- Seals a small water pump into the tank of a mopping robot, and keeps its hum off the tank.
- Datum: floor of the pump's well, on the pump's axis; z up, in mm.
- Pump: 17 diameter, underside at z = 2, pressed down from above by a hard plastic rib of the tank's top, 1.8 x 9, which bears on the pump at z = 38. Two stubs, 3.2 outside, at x = ±4: the outlet (x = -4) ends at z = -6, the inlet at z = -7.5.
- Well: 22 square, floor 2 thick, with a 5 mm hole for each stub.
- Below the outlet hole a separate tray's boss meets the floor at z = -2. Its bore is 5 down to z = -6.3, then 3.2. Water must not leak at that joint.
- Below the inlet hole is the open tank.
- Clean water with floor detergent, a few kPa.
- 50,000 a year.

Three leaks have to be stopped: round each stub, round each hole, and at the joint between floor and tray. One silicone part, compression moulded, does all three and needs no clips.

A pad 18 mm across lies under the pump. It is 2.3 mm thick in a gap of 2 mm, so the pump squeezes it by 0.3 mm and has only rubber beneath it. The rib above is hard, though, and still carries hum into the tank's top. Before the tank is made, the rib must end 2 mm higher, at z = 40, with a silicone pad 10 mm across and 2.3 mm thick between it and the pump.

From the pad a sleeve runs down round each stub. The sleeves are 5.3 mm outside, for 5 mm holes, and 3.0 mm inside, for 3.2 mm stubs; both fits are tight. Their ends taper, to find the holes.

The inlet's sleeve ends 1 mm below the underside of the well's floor, since only the tank lies beneath. The outlet's sleeve goes on to z = -4.5, well into the tray's boss, and so bridges the joint at z = -2. It stops 1.8 mm above the bore's step, and needs that room. Rubber keeps its volume: the sleeve's ring is 15.0 mm² when free, but has only 11.6 mm² between stub and hole, so its 4.5 mm grow to about 5.7 mm, and the step is 6.3 mm down. Fitted, it is thus 0.6 mm clear of the step. A sleeve 1 mm longer would grow to about 7.0 mm: it would bottom, and then lift the pump or bulge under the stub's end into the water's way. The model below doesn't have the pad under the rib yet.

CAD program (FreeCAD, mm):

```python
"""Pump seal. A pad under the pump, with a sleeve round each stub. The outlet's sleeve goes on into the tray's boss, and so seals the gap above it. z = 0 on the well's floor."""

import FreeCAD as App
import Part
from FreeCAD import Vector

WALL = 2
BIN_Z = (20.5, 63, 65)
PUMP_AT = (-76.5, 85)
PUMP_D = 17
PUMP_PORTS = 8
PUMP_Z = 24.5
PUMP_STUB_D = 3.2
SLEEVE_HOLE = 5
SLEEVE_Z = 18  # as moulded: squeezed between stub and hole, the outlet's sleeve grows 1.2 longer, and must not reach the step in the tray's bore


def shifted(points, by):
    return [(x + by[0], y + by[1]) for x, y in points]


def pump_ports():
    """Outlet and inlet."""
    return [(PUMP_AT[0] + s * PUMP_PORTS / 2, PUMP_AT[1]) for s in (-1, 1)]


floor, stubs = BIN_Z[0] + WALL, shifted(pump_ports(), (-PUMP_AT[0], -PUMP_AT[1]))
part = Part.makeCylinder((PUMP_D + 1) / 2, PUMP_Z - floor + 0.3)
for (x, y), end in zip(stubs, (SLEEVE_Z - floor, -WALL - 1)):
    sleeve = Part.makeCylinder(SLEEVE_HOLE / 2 + 0.15, -end - 0.6, Vector(x, y, end + 0.6))
    tip = Part.makeCone(SLEEVE_HOLE / 2 - 0.2, SLEEVE_HOLE / 2 + 0.15, 0.6, Vector(x, y, end))
    part = part.fuse(sleeve.fuse(tip))
for x, y in stubs:
    part = part.cut(Part.makeCylinder((PUMP_STUB_D - 0.2) / 2, PUMP_Z - (SLEEVE_Z - floor), Vector(x, y, SLEEVE_Z - floor)))

result = part.removeSplitter()
Part.show(result)
```
